- Front and front worktop of a laboratory machine's upper cabinet, where the operator's forearms rest; 60 a year.
- Origin: the cabinet's middle, its front face, the table plate it stands on.
- Worktop surface: 464 up. Side plates close the ends at ±498.5.
- Side rails, inner faces at ±478.5, support the top from below.
- Rear decks begin 271.5 back. Their front flanges reach 20 down and need a support there.
- A 20 mm square bearer, 50 right, runs from front to back close under the worktop.
- Wafer notch: from 371 to 44 left, open at front, top and rear, 62 deep below the worktop. A 1.5 mm strip lines its bottom.
- Switch pocket: 62 x 220 inside, corners 10, centred 398 right, 154 up.
- Keypad: body 90 x 150, centred 274 right, 120 back; M3 studs at ±58 and ±92 about a point 128 back.

Front and worktop meet where the forearms rest, so I make them from one sheet, with no seam there and an outside radius of 20. The material is 1.5 mm DC01, cut by laser and folded; side plates, notch lining and switch pocket can be welded to it.

At the foot the sheet turns in by 20 and stands on the table. At the rear it turns down by 20 and then back by 15. That step is the ledge on which the deck flanges stand, and it stiffens the worktop's rear edge.

The ledge ends at ±476.5, 2 short of the side rails, while the top runs on over them to ±498.5. Small reliefs, 1.5 wide, separate the two where the fold stops. A gap 24 wide in the ledge lets the 20 mm bearer through.

The notch is cut 63.5 deep, which leaves room for its lining. The keypad's opening is 92 x 152, with 1 mm round the body.

The model, in CadQuery:

```python
"""Front shell."""

import cadquery as cq

CLEAR = {2: 2.4, 2.5: 2.9, 3: 3.4, 4: 4.5, 5: 5.5, 6: 6.6, 8: 9, 10: 11}
SHEET = 1.5
WIDTH = 1000
DECK = 1155
HALF = WIDTH / 2
FRAME_TOP = 685
TABLE_T = 6
TABLE_TOP = FRAME_TOP + TABLE_T
LIGHT_TUBE = (20, 40)
UPPER_X = HALF - SHEET - LIGHT_TUBE[0] / 2
UPPER_HALF = UPPER_X - LIGHT_TUBE[0] / 2
BEARER = 20
BEARER_ROOM = BEARER / 2 + 2
SHELL_DEPTH = 270
SHELL_R = 20
LIP = 20
SHELL_H = DECK - TABLE_TOP
NOTCH_XS = (-371, -44)
NOTCH_H = 62
POCKET = (62, 220)
POCKET_X = 398
POCKET_Z = 845
KEYPAD_AT = (274, 128)
KEYPAD_STUDS = (2 * 58, 2 * 92)
KEYS_Y = -8
LID_X = 50


def block(xs, ys, zs):
    """A box between limits."""
    size = (xs[1] - xs[0], ys[1] - ys[0], zs[1] - zs[0])
    return cq.Workplane("XY").box(*size, centered=False).translate((xs[0], ys[0], zs[0]))


BEND = 2 * SHEET  # outside radius of a plain bend
ledge_half = UPPER_HALF - 2
ledge_z = SHELL_H - LIP
relief_y = SHELL_DEPTH - 4

# bottom lip, front and top
shell = (
    cq.Workplane("YZ")
    .moveTo(LIP, SHEET)
    .lineTo(LIP, 0)
    .lineTo(BEND, 0)
    .tangentArcPoint((0, BEND), relative=False)
    .lineTo(0, SHELL_H - SHELL_R)
    .tangentArcPoint((SHELL_R, SHELL_H), relative=False)
    .lineTo(SHELL_DEPTH, SHELL_H)
    .lineTo(SHELL_DEPTH, SHELL_H - SHEET)
    .lineTo(SHELL_R, SHELL_H - SHEET)
    .tangentArcPoint((SHEET, SHELL_H - SHELL_R), relative=False)
    .lineTo(SHEET, BEND)
    .tangentArcPoint((BEND, SHEET), relative=False)
    .close()
    .extrude(HALF - SHEET, both=True)
)

# the decks stand on its ledge
ledge = (
    cq.Workplane("YZ")
    .moveTo(relief_y, SHELL_H)
    .lineTo(SHELL_DEPTH - BEND, SHELL_H)
    .tangentArcPoint((SHELL_DEPTH, SHELL_H - BEND), relative=False)
    .lineTo(SHELL_DEPTH, ledge_z + SHEET)
    .tangentArcPoint((SHELL_DEPTH + SHEET, ledge_z), relative=False)
    .lineTo(SHELL_DEPTH + 15, ledge_z)
    .lineTo(SHELL_DEPTH + 15, ledge_z - SHEET)
    .lineTo(SHELL_DEPTH + SHEET, ledge_z - SHEET)
    .tangentArcPoint((SHELL_DEPTH - SHEET, ledge_z + SHEET), relative=False)
    .lineTo(SHELL_DEPTH - SHEET, SHELL_H - BEND)
    .tangentArcPoint((SHELL_DEPTH - BEND, SHELL_H - SHEET), relative=False)
    .lineTo(relief_y, SHELL_H - SHEET)
    .close()
    .extrude(ledge_half, both=True)
)
relief_half = ledge_half + SHEET  # bend relief at both ends of the ledge
shell = shell.cut(
    block((-relief_half, relief_half), (relief_y, SHELL_DEPTH + 1), (SHELL_H - LIP, SHELL_H + 1))
).union(ledge)

shell = shell.cut(block(NOTCH_XS, (-1, SHELL_DEPTH + LIP), (SHELL_H - NOTCH_H - SHEET, SHELL_H + 1)))

# for the bearer
shell = shell.cut(
    block(
        (LID_X - BEARER_ROOM, LID_X + BEARER_ROOM),
        (relief_y, SHELL_DEPTH + LIP),
        (SHELL_H - 2 * LIP, SHELL_H + 1),
    )
)

pocket = (
    cq.Workplane("XY")
    .box(POCKET[0], 2 * SHEET, POCKET[1])
    .edges("|Y")
    .fillet(10)
    .translate((POCKET_X, SHEET / 2, POCKET_Z - TABLE_TOP))
)
keypad = (
    cq.Workplane("XY")
    .box(92, 152, 2 * SHEET)
    .edges("|Z")
    .fillet(3)
    .translate((KEYPAD_AT[0], KEYPAD_AT[1] + KEYS_Y, SHELL_H - SHEET / 2))
)
studs = (
    cq.Workplane("XY", origin=(*KEYPAD_AT, SHELL_H - 2 * SHEET))
    .rarray(*KEYPAD_STUDS, 2, 2)
    .circle(CLEAR[3] / 2)
    .extrude(3 * SHEET)
)

result = shell.cut(pocket).cut(keypad).cut(studs)
```
